Six 26 mm balls, evenly spaced on a 33 mm radius, transmit the drive in a stepless bicycle hub, and this part guides one end of their axles and hands 50 Nm to the fixed main axle. Measured from the balls' plane, each axle ends in a 10 mm ball guide centred at 16.5 mm, which moves along a radius as the axle tilts 18 degrees each way, with up to 270 N sideways; the main axle has a 15.3 mm pilot up to 14.1 mm and, from there inward, 34 teeth of module 0.5. On the far side of the balls, three M4 pins on a 36 mm radius, midway between balls, must be held at 13.5 mm and bring up to 420 N each; rings turn outside 41.2 mm radius, all of it runs in oil, and the need is 100,000 a year.

Slots, posts and internal teeth all face one way, so the piece can be pressed and sintered in steel. Afterwards only the pin holes are drilled and tapped, the slots induction hardened and the bore ground.

The plate is 4.5 mm thick and 81 mm across. Its six slots are 10.15 mm wide, 0.15 mm over the guides, and open at the rim. Three posts stand in every other gap between balls: each is hollowed to a 14 mm radius about its neighbours, 1 mm clear of them, and widens from about 5 mm inside to 11 mm at the rim.

The 15.28 mm bore presses on the pilot. The teeth are cut short at 16.5 mm and 6.1 mm long. On 0.75 mm of height they carry 50,000/(8.6 × 34 × 0.75 × 6.1) = 37 MPa. Nine round holes pierce the plate, six near the hub and three between slots.

The part in FreeCAD (millimetres):

```python
"""Carrier. With stock in its bore it is the sintered blank, not yet drilled."""

from math import acos, cos, degrees, radians, sin, tan
import FreeCAD as App
import Part
from FreeCAD import Vector

PILOT_D = 15.3
AXLE_MODULE = 0.5
AXLE_TEETH = 34
BALLS = 6
BALL_R = 33
PLATE_R = 40.5
PLATE_IN = 14.1
PLATE_OUT = 18.6
HUB_IN = 8
HUB_R = 12.5
SLOT_W = 10.15
SLOT_FOOT = 27.5
POSTS, POST_R, POST_IN, POST_W, POST_TOP, BALL_ROOM = 3, 36, 31, 11, 13.5, 14
RIM_HOLE_D, RIM_HOLE_R, WEB_HOLE_D, WEB_HOLE_R, CARRIER_BORE = 10, 32, 7, 18, PILOT_D - 0.02
BALL_ANGLES = [30 + 360 / BALLS * k for k in range(BALLS)]
BACKLASH = 0.06
PIVOT_M = 4
PIVOT_CORE = 3.3
PIVOT_TAP = 10
PIVOT_DRILL = 12


def polar(r, angle):
    return Vector(r * cos(radians(angle)), r * sin(radians(angle)), 0)


def polar_array(shape, start, count):
    return [shape.rotated(Vector(0, 0, 0), Vector(0, 0, 1), start + 360 / count * k) for k in range(count)]


def gear(module, teeth, width):
    """An involute wheel of 20 degrees with a tooth on +x."""
    pitch = module * teeth / 2
    base, root, tip = pitch * cos(radians(20)), pitch - 1.25 * module, pitch + module
    involute = lambda r: degrees(tan(acos(base / r)) - acos(base / r))
    half = lambda r: 90 / teeth - degrees(BACKLASH * module / 2 / pitch) + involute(pitch) - involute(r)
    foot = max(base, root)
    flanks = [
        Part.Arc(polar(foot, half(foot)), polar(pitch, half(pitch)), polar(tip, half(tip))).toShape(),
        Part.Arc(polar(tip, half(tip)), Vector(tip, 0, 0), polar(tip, -half(tip))).toShape(),
        Part.Arc(polar(tip, -half(tip)), polar(pitch, -half(pitch)), polar(foot, -half(foot))).toShape(),
    ]
    heel = Part.makePolygon([
        polar(foot, -half(foot)),
        polar(root - module / 2, -half(foot)),
        polar(root - module / 2, half(foot)),
        polar(foot, half(foot)),
    ])
    tooth = Part.Face(Part.Wire(flanks + heel.Edges)).extrude(Vector(0, 0, width))
    return Part.makeCylinder(root, width).multiFuse(polar_array(tooth, 0, teeth))


stock = 0

plate_t = PLATE_OUT - PLATE_IN
bottom = Vector(0, 0, -PLATE_OUT)
rim_hole = Part.makeCylinder(RIM_HOLE_D / 2, plate_t, Vector(RIM_HOLE_R, 0, -PLATE_OUT))
web_hole = Part.makeCylinder(WEB_HOLE_D / 2, plate_t, Vector(WEB_HOLE_R, 0, -PLATE_OUT))
slot = Part.makeBox(20, SLOT_W, plate_t, Vector(SLOT_FOOT, -SLOT_W / 2, -PLATE_OUT)).fuse(
    Part.makeCylinder(SLOT_W / 2, plate_t, Vector(SLOT_FOOT, 0, -PLATE_OUT))
)
# the seam of the rim lies in a slot
plate = Part.makeCylinder(PLATE_R, plate_t, bottom).rotated(Vector(0, 0, 0), Vector(0, 0, 1), BALL_ANGLES[0])
plate = plate.cut(
    [Part.makeCylinder(CARRIER_BORE / 2 - stock, plate_t, bottom)]
    + polar_array(rim_hole, 180 / POSTS, POSTS)
    + polar_array(web_hole, 0, BALLS)
)
plate = plate.cut(polar_array(slot, BALL_ANGLES[0], BALLS))

inner_face = Vector(0, 0, -PLATE_IN)
post_h = PLATE_IN + POST_TOP
rim = Part.makeCylinder(PLATE_R, post_h, inner_face).rotated(Vector(0, 0, 0), Vector(0, 0, 1), BALL_ANGLES[0])
ball_room = Part.makeCylinder(BALL_ROOM, post_h, Vector(BALL_R, 0, -PLATE_IN))
post = (
    Part.makeBox(2 * (PLATE_R - POST_IN), POST_W, post_h, Vector(POST_IN, -POST_W / 2, -PLATE_IN))
    .common(rim)
    .cut(polar_array(ball_room, BALL_ANGLES[0], BALLS))
)
posts = polar_array(post, 0, POSTS)

hub_h = PLATE_IN - HUB_IN
hub = (
    Part.makeCylinder(HUB_R, hub_h, inner_face)
    .cut(Part.makeCylinder(AXLE_MODULE * (AXLE_TEETH - 1) / 2, hub_h, inner_face))
    .cut(gear(AXLE_MODULE, AXLE_TEETH, hub_h).translated(inner_face))
)

carrier = plate.multiFuse(posts + [hub])
if not stock:
    tap = Part.makeCylinder(PIVOT_M / 2, PIVOT_TAP, Vector(POST_R, 0, POST_TOP - PIVOT_TAP))
    drill = Part.makeCylinder(PIVOT_CORE / 2, PIVOT_DRILL, Vector(POST_R, 0, POST_TOP - PIVOT_DRILL))
    carrier = carrier.cut(polar_array(tap, 0, POSTS)).cut(polar_array(drill, 0, POSTS))

result = carrier.removeSplitter()
Part.show(result)
```
